Bolted to the right jaw of a pneumatic gripper, this finger holds parts 74 to 78 mm wide, which need 35 mm of free depth. X is measured from the gripper's centre with the jaws closed, and heights from the jaw's top; opening moves the jaw out by 4 mm. The jaw's top is 6.5 mm wide and runs from X 9.5 to 25.5. It has M3 threads at X 14 and 22, each under a seat 5 mm across and 2.1 mm deep with a centring sleeve 4 mm long. A fixed cover ends at X 8.75. The finger presses on the part with 57.5 N. It works indoors in dry machines, and 800 are needed a year.

The gripping face must be inside 37 mm when closed and outside 39 mm when open, so closed it may lie between 35 and 37 mm. I put it at 36 mm.

That is far outside the jaw, so the finger is an L: a foot 8.5 mm high from X 10.5 to 42, and an upright 6 mm thick that ends 48 mm above the jaw. The free depth is 39.5 mm.

At its tip, 57.5 N bend the upright, 13.5 mm wide, with 57.5 × 39.5 / 81 = 28 MPa, and it deflects by about 0.02 mm. The section is chosen for stiffness.

Seats 5 mm across in the underside fit over the centring sleeves, so a changed finger returns to its place. The M3 heads sink 3.8 mm into the foot. It is milled from C45 and oiled, with the upright edges and those of underside and tip broken by 0.3 mm.

The part in FreeCAD (millimetres):

```python
"""Right finger."""

import FreeCAD as App
import Part
from FreeCAD import Vector

LEAD = 0.3  # lead-in chamfer
CLEARANCE = {2.5: 2.9, 3: 3.4}  # ISO 273
FINGER_SCREW = 3
FINGER_SCREWS_X = (14, 22)
CENTRING_D = 5
CENTRING_SEAT = 2.1
FOOT_X, FINGER_X, FINGER_T, FINGER_L, FOOT_H = 10.5, 42, 6, 48, 8.5
FINGER_FRONT, FINGER_REAR, FOOT_REAR = -7, 6.5, 8.5
FINGER_CAP, FINGER_CAP_DEPTH, FINGER_EDGE = 6.2, 3.8, 0.3


def outline(corners):
    """A face through the corners (x, y)."""
    points = [Vector(x, y, 0) for x, y in corners]
    return Part.Face(Part.makePolygon(points + points[:1]))


def bevelled(x0, y0, x1, y1, edge):
    """The corners of a rectangle, each cut off by edge."""
    return [(x0 + edge, y0), (x1 - edge, y0), (x1, y0 + edge), (x1, y1 - edge), (x1 - edge, y1), (x0 + edge, y1), (x0, y1 - edge), (x0, y0 + edge)]


FOOT_CORNERS = bevelled(FOOT_X, FINGER_FRONT, FINGER_X, FOOT_REAR, FINGER_EDGE)
UPRIGHT_CORNERS = bevelled(FINGER_X - FINGER_T, FINGER_FRONT, FINGER_X, FINGER_REAR, FINGER_EDGE)

foot = outline(FOOT_CORNERS).extrude(Vector(0, 0, FOOT_H))
upright = outline(UPRIGHT_CORNERS).extrude(Vector(0, 0, FINGER_L))
finger = foot.fuse(upright).removeSplitter()
ends = sorted(finger.Faces, key=lambda f: f.CenterOfMass.z)
finger = finger.makeChamfer(FINGER_EDGE, ends[0].Edges + ends[-1].Edges)

for x in FINGER_SCREWS_X:
    finger = finger.cut(Part.makeCylinder(CLEARANCE[FINGER_SCREW] / 2, FOOT_H, Vector(x, 0, 0)))
    finger = finger.cut(Part.makeCylinder(FINGER_CAP / 2, FINGER_CAP_DEPTH, Vector(x, 0, FOOT_H - FINGER_CAP_DEPTH)))
    finger = finger.cut(Part.makeCylinder(CENTRING_D / 2, CENTRING_SEAT, Vector(x, 0, 0)))
    finger = finger.cut(Part.makeCone(CENTRING_D / 2 + LEAD, CENTRING_D / 2, LEAD, Vector(x, 0, 0)))

result = finger
Part.show(result)
```
